Two stacked pistons open a small valve against a spring, and this is the lower one. Zero is the underside of its head when shut; it rises 0.55 mm.

- Cylinder: 32 mm bore, floor at −0.6. An 8 mm bore goes on down, with a conical mouth to −3.4, to a guide sleeve of 5.9 mm bore between −8.1 and −11.6.
- It pushes a button whose top is at −12.8.
- A fixed divider starts at 6.2. Its 8 mm bore is plain from 6.8 to 9.9, then opens in a cone to 12.7.
- The upper piston's underside is at 13.3. It needs centring, in an 8.1 mm socket with its floor at 14.8.
- Air, 3.5 to 6.2 bar, arrives through a 2.5 mm hole in the upper piston. It must reach the spaces under both pistons and nowhere else.
- Spring load 300 N, up to 200 °C, 5,000 a year.

One turned piece does four jobs here: piston, push rod, air pipe and centring pin. I make it from 6061-T6, hard anodised because it slides.

The head is 31.7 mm across, 0.15 mm clear all round, so only its O-ring touches the 32 mm bore. The 7.9 mm stem does the guiding. Below it a 5.8 mm pusher runs through the sleeve to the button.

A 2.5 mm hole is drilled from the top and stops inside the lower stem. Cross holes of 1.5 mm at −1.6 and 11.7 open into the two cones, one under each piston.

Three grooves, 2 mm wide, have their floors 1.25 mm from the bores and take 1.5 mm cord at 17% squeeze. The stem's two are placed so that their rings stay in plain bore over the whole stroke. The weakest section is the upper stem groove, 5.5 mm round a 2.5 mm hole. At 6.2 bar it carries 467 N, about 25 MPa.

The model, in build123d:

```python
"""Lower piston."""

from math import radians, tan
from build123d import *

LIFT = 0.55
BREAK = 0.3
POINT = tan(radians(31))  # a drill's point
LEDGE_Z = 28.1
OVERRUN = 1
FOIL = 0.1
PLIES = 2
BONNET_H = 3
BUTTON_H = 5
BONNET_Z = LEDGE_Z + PLIES * FOIL
GLAND_DEEP = 1.25
GROOVE_W = 2
LAND = 1.1
SEAL_H = GROOVE_W + 2 * LAND
COATED_PLAY = 0.1  # hard anodising takes half of it
RIM_PLAY = 0.3  # the stems guide the pistons, so that only their O-rings touch the large bores
NUT_H = 15.4
NUT_DEEP = 8
RING_GAP = 0.5
WASHER_T = 0.8
SHEET = 3
NUT_TOP = NUT_H + WASHER_T + SHEET + RING_GAP
NUT_Z = BONNET_Z + BONNET_H - NUT_DEEP
FLOOR = 2.5
SHOULDER_Z = 9.3
LOWER_BORE = 32
STEM_BORE = 8
LEAD, WELL = 0.6, 2.8  # depths of a seal's lead-in and of the cone round a cross hole
CYLINDER_Z = NUT_Z + NUT_TOP
UNDER = 0.6  # clear beneath each piston when shut
DIVIDER_H = 6.5
AIR_BORE, CROSS_D, CROSS_BELOW = 2.5, 1.5, 1.6
LOWER_STEM_L = 7.5
PUSHER_D = 5.8  # free in the pressed bushing, also when hot
ROD_IN = 1.5
LOWER_Z = CYLINDER_Z + FLOOR + UNDER
DIVIDER_Z = CYLINDER_Z + SHOULDER_Z
UPPER_Z = DIVIDER_Z + DIVIDER_H + UNDER
ROD_L = UPPER_Z + ROD_IN - LOWER_Z
STEM_D, PUSHER_L = STEM_BORE - COATED_PLAY, LOWER_Z - BONNET_Z - BUTTON_H
CROSS_HOLES = -CROSS_BELOW, ROD_L - ROD_IN - CROSS_BELOW
LOWER_SEALS = SEAL_H / 2 - LOWER_STEM_L, DIVIDER_Z - LOWER_Z + (LEAD + DIVIDER_H - WELL - LIFT) / 2
UP = (Align.CENTER, Align.CENTER, Align.MIN)
CUT = Mode.SUBTRACT


def rod(d, z0, z1, mode=Mode.ADD):
    with Locations((0, 0, z0)):
        Cylinder(d / 2, z1 - z0, align=UP, mode=mode)


def bore(d, z0, z1):
    rod(d, z0, z1, CUT)


def ring_cut(inner, outer, z0, z1):
    with BuildPart(mode=Mode.PRIVATE) as ring:
        rod(outer, z0, z1)
        bore(inner, z0, z1)
    add(ring.part, mode=CUT)


def seal_groove(bore_d, z):
    ring_cut(bore_d - 2 * GLAND_DEEP, bore_d, z - GROOVE_W / 2, z + GROOVE_W / 2)


def drilled(d, at, along, depth):
    with Locations(Plane(at, z_dir=along)):
        bore(d, 0, depth)
        with Locations((0, 0, depth)):
            Cone(d / 2, 0, d / 2 * POINT, align=UP, mode=CUT)


def rims(piece, *places):
    """The round edges at the given (diameter, height) places."""
    return [e for e in piece.edges().filter_by(GeomType.CIRCLE) for d, z in places
            if abs(e.radius - d / 2) < 1e-3 and (e.arc_center - Vector(0, 0, z)).length < 1e-3]


d = LOWER_BORE - RIM_PLAY
with BuildPart() as piston:
    rod(d, 0, SEAL_H)
    rod(STEM_D, -LOWER_STEM_L, ROD_L)
    rod(PUSHER_D, -PUSHER_L, -LOWER_STEM_L)
    chamfer(rims(piston, (d, 0), (d, SEAL_H), (STEM_D, -LOWER_STEM_L), (STEM_D, ROD_L), (PUSHER_D, -PUSHER_L)), BREAK)
    seal_groove(LOWER_BORE, SEAL_H / 2)
    for z in LOWER_SEALS:
        seal_groove(STEM_BORE, z)
    drilled(AIR_BORE, (0, 0, ROD_L), (0, 0, -1), ROD_L + CROSS_BELOW + OVERRUN)
    with Locations(*[Plane.XZ * Pos(0, z) for z in CROSS_HOLES]):
        Cylinder(CROSS_D / 2, STEM_BORE, mode=CUT)

result = piston.part
```
